- Holds the battery of a combat robot through heavy blows, and lets it be lifted out between matches.
- Battery: 42 wide, 106 long, 54 mm high, 0.46 kg. Its thick lead leaves the rear end near the top. Foam fills 3 mm on every side, and more above and below.
- Datum: floor panel (height), frame rail's face (sideways), front bulkhead's rear face (lengthwise).
- The rail is flat enough to bear the foam. It has M4 threads 122.5 mm back, at heights 18 and 52 mm.
- Ahead of the battery the bulkhead has two unused M10 holes, 12.3 mm from the rail at height 57 mm and 46.5 mm from it at height 15 mm. Debris must not come through.
- A motor controller, 12 mm high, begins 58.8 mm from the rail. The cover is 72 mm up.
- A hit gives 926 m/s², or 430 N from the battery.
- Two a year.

The rail can serve as the fourth wall, so the cradle has only three, 2.5 mm thick (3.5 mm at the rear) and 62 mm high, on a 1.5 mm floor. Inside it is 48 × 112 mm: the battery and its foam.

A bare outer wall would fail. 430 N over 118 mm bends it with 6.3 N m, or 98 MPa, and PA12 breaks near 45 MPa. Three ribs, 7.5 mm deep, bring that down to about 30 MPa, and stay 0.8 mm clear of the controller. A hit bows them out by about 3 mm, but even the lowest passes 4.5 mm above the controller's top. The rear wall has no ribs, and at the lead's notch only 53 mm of its height is left. As a simple beam 2.5 mm thick it would see 430 N × 48 mm / 8 over 55 mm³, or 47 MPa, which is too much. The floor stiffens it, but lies 53 mm below the notch and can't be relied on there. So the rear wall is 3.5 mm thick: that gives 108 mm³, or 24 MPa. The extra millimetre lies outside, and stays 0.7 mm clear of the heads of the lug's screws. Whether the wall holds must still be tested.

A 5 mm lug takes two screws into the rail. At the front, two plugs of 7.9 mm enter the bulkhead's unused holes: they locate that end without screws and stop debris. A notch in the rear wall lets the lead out, and the open top lets the battery out.

Ribs, plugs and lug come out of one print.

The model, in build123d:

```python
"""Battery cradle. The right inner rail is its fourth wall. A lug holds it to that rail, and two plugs in the bulkhead.

The origin lies on the floor panel, 24 mm from the rail's face and 58.5 mm behind the bulkhead's rear face; x points to the rail, y to the rear, z up.
The constants give places on the robot: x from its middle, y from its front, z from the ground. CRADLE_RIBS alone counts from the floor panel.
"""

from build123d import *

HALF_INCH = 12.7
THREE_SIXTEENTHS = 4.76
CLEAR = {3: 3.4, 4: 4.5, 5: 5.5, 6: 6.6}
BELLY = 18
CHANNEL = 28.5  # half the width of the weapon channel
RAIL_T = HALF_INCH
BULKHEAD_T = HALF_INCH
PLATE_T = THREE_SIXTEENTHS
BAY_IN = CHANNEL + RAIL_T
RAIL_FRONT = PLATE_T + BULKHEAD_T
ARMOUR_X, ARMOUR_Z = (53.5, 87.7, 121.9), (33, 75)
BATTERY, CRADLE_WALL, CRADLE_FLOOR, CRADLE_H = (42, 106, 54), 2.5, 1.5, 62
CRADLE_REAR = 3.5  # the rear wall is thicker, since the lead's notch weakens it
FOAM_GAP = 3
CRADLE_W, CRADLE_L = BATTERY[0] + 2 * FOAM_GAP, BATTERY[1] + 2 * FOAM_GAP
BATTERY_AT = (-BAY_IN - CRADLE_W / 2, RAIL_FRONT + CRADLE_WALL + CRADLE_L / 2)
BATTERY_LEAD = 76
CRADLE_SCREWS, CRADLE_LUG, CRADLE_RIBS, CRADLE_RIB = [(140, 36), (140, 70)], 5, (18, 44, CRADLE_H - 1.5), (7.5, 3)
CRADLE_PLUGS, PLUG_D, PLUG_L = [(-ARMOUR_X[0], ARMOUR_Z[1]), (-ARMOUR_X[1], ARMOUR_Z[0])], 8, 8  # they stop the two spare holes before the pack


def shifted(points, by):
    return [(x + by[0], y + by[1]) for x, y in points]


UP = (Align.CENTER, Align.CENTER, Align.MIN)


def outline(corners):
    """A closed outline; a corner's third number is its radius."""
    with BuildSketch() as sketch:
        Polygon(*[c[:2] for c in corners], align=None)
        for x, y, r in (c for c in corners if len(c) == 3):
            fillet(sketch.vertices().sort_by_distance((x, y, 0))[0], r)
    return sketch.sketch


outer, end, (rib, rib_t) = -CRADLE_W / 2 - CRADLE_WALL, CRADLE_L / 2 + CRADLE_WALL, CRADLE_RIB
rear = CRADLE_L / 2 + CRADLE_REAR
screws = shifted(CRADLE_SCREWS, (-BATTERY_AT[1], -BELLY))
with BuildPart() as cradle:
    extrude(outline([(CRADLE_W / 2, -end), (CRADLE_W / 2, rear), (outer, rear, 3), (outer, -end)]), CRADLE_H)
    with BuildSketch(*[Plane.XY.offset(z) for z in CRADLE_RIBS]):
        add(outline([(outer, -end), (outer, end - 3), (outer - rib, end - 18, 10), (outer - rib, 15 - end, 10)]))
    extrude(amount=rib_t / 2, both=True)
    with Locations((0, 0, CRADLE_FLOOR)):
        Box(CRADLE_W, CRADLE_L, CRADLE_H, align=UP, mode=Mode.SUBTRACT)
    with BuildSketch(Plane.YZ.offset(CRADLE_W / 2)):
        add(outline([(end, screws[0][1] - 8), (screws[0][0] + 5, screws[0][1] - 5, 3), (screws[1][0] + 5, screws[1][1] + 5, 3), (end, screws[1][1] + 8)]))
        with Locations(*screws):
            Circle(CLEAR[4] / 2, mode=Mode.SUBTRACT)
    extrude(amount=-CRADLE_LUG)
    with BuildSketch(Plane.XZ.offset(end)), Locations(*shifted(CRADLE_PLUGS, (-BATTERY_AT[0], -BELLY))):
        Circle(PLUG_D / 2 - 0.05)
    extrude(amount=PLUG_L)
    chamfer(cradle.edges().group_by(Axis.Y)[0], 1)
    with BuildSketch(Plane.XZ.offset(-rear)), Locations((0, BATTERY_LEAD - BELLY + 5)):
        RectangleRounded(18, 20, 4)
    extrude(amount=CRADLE_REAR, mode=Mode.SUBTRACT)

result = cradle.part
```
